- This pin carries a castor beam under a rack carrier and lets it rock 3° each way on uneven floors.
- Datum: the middle of the beam's thickness, along the pin.
- Beam: steel, 20 mm thick, with a 25.0 mm bore chamfered 0.5 at both faces. It must neither turn nor creep on the pin.
- Bearings: two spherical plain bearings, 20 mm bore and 16 wide, with inner faces 14 mm either side of the datum. Their inner rings must sit tight. Each ring's face is 24 mm across.
- Housings have a 35 mm bore, start 14 mm from the datum and end at 34 mm.
- Load: 4.2 kN across the pin at worst, shared by the bearings, with some end thrust from the castors.
- Floor dust; no regreasing.
- Needed: 50 a year.

Beam and bearings must both be tight, so the pin has three ground seats. It is turned from C45 from both ends, then ground.

The middle seat is 25.045 mm for a press fit in the beam. A 32 mm collar, 4 mm wide, stops the beam at its face and takes end thrust one way. It is narrower than the housings' 35 mm bore, so it cannot rub on their faces. On the other side the 25 mm seat runs 4 mm past the beam, so each bearing ring has a shoulder exactly 14 mm from the middle.

The journals are 20.01 mm and 16 long, the width of the rings. The pin is 60 mm long in all and stays inside the housings.

Each bearing's middle is 22 mm out. Bending is 2.1 kN × 22 mm = 46 Nm, or 30 MPa in the 25 mm section. At the journal's root it is 21 MPa.

CAD program (FreeCAD, mm):

```python
"""Beam pin."""

import FreeCAD as App
import Part
from FreeCAD import Vector

LEAD_IN = 0.5
ARM_T, PIN_D, PIN_PRESS, COLLAR_D, JOURNAL_D = 20, 25, 0.045, 32, 20
PIN_SHOULDER = 14
BEARING_W = 16
JOURNAL_SEAT = JOURNAL_D + 0.01


def eased(profile):
    """A closed (diameter, z) profile, outside going up, with every outer corner chamfered."""
    points, out = [Vector(d / 2, z, 0) for d, z in profile], []
    for a, b, c in zip(points[-1:] + points, points, points[1:] + points[:1]):
        u, v = (b - a).normalize(), (c - b).normalize()
        out += [b - u * LEAD_IN, b + v * LEAD_IN] if u.cross(v).z > 0.9 and b.x else [b]
    return [(round(2 * p.x, 3), round(p.y, 3)) for p in out]


def section(profile):
    """Half of a round piece, to be revolved about z."""
    points = [Vector(d / 2, 0, z) for d, z in profile]
    return Part.Face(Part.makePolygon(points + points[:1]))


def pin_profile(reach):
    """A journal, the seat of the beam, the collar that the beam is pressed against, and a second journal."""
    low, high, seat = -PIN_SHOULDER - BEARING_W, reach + BEARING_W, PIN_D + PIN_PRESS
    return eased([(0, low), (JOURNAL_SEAT, low), (JOURNAL_SEAT, -PIN_SHOULDER), (seat, -PIN_SHOULDER), (seat, ARM_T / 2), (COLLAR_D, ARM_T / 2),
                  (COLLAR_D, reach), (JOURNAL_SEAT, reach), (JOURNAL_SEAT, high), (0, high)])


result = section(pin_profile(PIN_SHOULDER)).revolve(Vector(0, 0, 0), Vector(0, 0, 1), 360)
Part.show(result)
```
